Close one end of a welded stainless beam that doubles as a vacuum tank at -0.8 bar. The beam is 80 x 80 mm with 8 mm corner radii, and sleeves with an 82 mm square bore must slide on over this end. A steering handle bolts to the outer face through a 6 mm foot, with four M6 x 12 screws on a 56 mm square about the centre; a 200 N pull on it acts 373 mm away. An M6 x 12 screw in the middle of the top edge stops the sliding sleeves. Five a year are needed.

The cap must hold threads without leaking, so every thread is blind. I laser-cut it from 12 mm 304, which welds to the beam without a coating, and tap it after welding so that heat can't pull the threads.

The outline is the beam's own, 80 mm square with 8 mm radii, so the sleeves pass once the weld is dressed flush; their bore leaves only 1 mm a side. The thickness comes from the handle screws. They reach 6 mm in; I thread 7.5 mm and drill 9, and the drill's point leaves about 1.5 mm of sound metal. The handle's 75 N·m, taken by two screws 68 mm from the foot's far edge, is about 550 N each, which M6 carries easily.

The stop screw's thread goes into the edge at half thickness, 14 mm deep, with 3 mm of steel on either side. It runs between the handle's holes, which lie 28 mm off the centre line.

The part in build123d (millimetres):

```python
"""Handle cap. Its threads are blind, so that the tank stays tight.
The face on the beam is z = 0, the handle's face looks to +Z, and the top edge lies at +Y."""

from math import radians, tan
from build123d import *

PITCH = {4: 0.7, 5: 0.8, 6: 1, 8: 1.25, 10: 1.5}  # ISO 261 coarse
TAP_ROOM = {4: 2, 5: 3, 6: 3, 8: 4}  # drilled past a blind thread
BEAM = 80
BEAM_R = 8
CAP_T = 12
STOP_SCREW = 6
STOP_THREAD = 14
HANDLE_SCREW = 6
HANDLE_SCREWS = 56
HANDLE_THREAD = 7.5
HANDLE_DRILL = 9
HANDLE_HOLES = [(x * HANDLE_SCREWS / 2, y * HANDLE_SCREWS / 2) for x in (-1, 1) for y in (-1, 1)]
CUT = Mode.SUBTRACT
BACK = (0, 1, 0)


def half_section(*corners):
    """A sketch of (radius, z) corners, to be revolved about Z."""
    with BuildSketch(Plane.XZ) as section:
        Polygon(*corners, align=None)
    return section.sketch


def facing(origin, z_dir, x_dir=None):
    return Plane(origin=origin, x_dir=x_dir, z_dir=z_dir).location


def point_length(drill, angle=118):
    return drill / 2 / tan(radians(angle / 2))


class TappedHole(BasePartObject):
    """A blind tapped hole along -Z: the thread, the drilled hole under it and the drill's point."""

    def __init__(self, d, thread, drilled):
        core = d - PITCH[d]
        section = half_section((0, 0), (0, -drilled - point_length(core)), (core / 2, -drilled), (core / 2, -thread), (d / 2, -thread), (d / 2, 0))
        super().__init__(Solid.revolve(section.face(), 360, Axis.Z), mode=CUT)


def make_end_cap():
    with BuildPart() as cap:
        with BuildSketch():
            RectangleRounded(BEAM, BEAM, BEAM_R)
        extrude(amount=CAP_T)
    return cap.part


with BuildPart() as cap:
    add(make_end_cap())
    with Locations(facing((0, BEAM / 2, CAP_T / 2), BACK)):
        TappedHole(STOP_SCREW, STOP_THREAD, STOP_THREAD + TAP_ROOM[STOP_SCREW])
    with Locations(*[(x, y, CAP_T) for x, y in HANDLE_HOLES]):
        TappedHole(HANDLE_SCREW, HANDLE_THREAD, HANDLE_DRILL)

result = cap.part
```
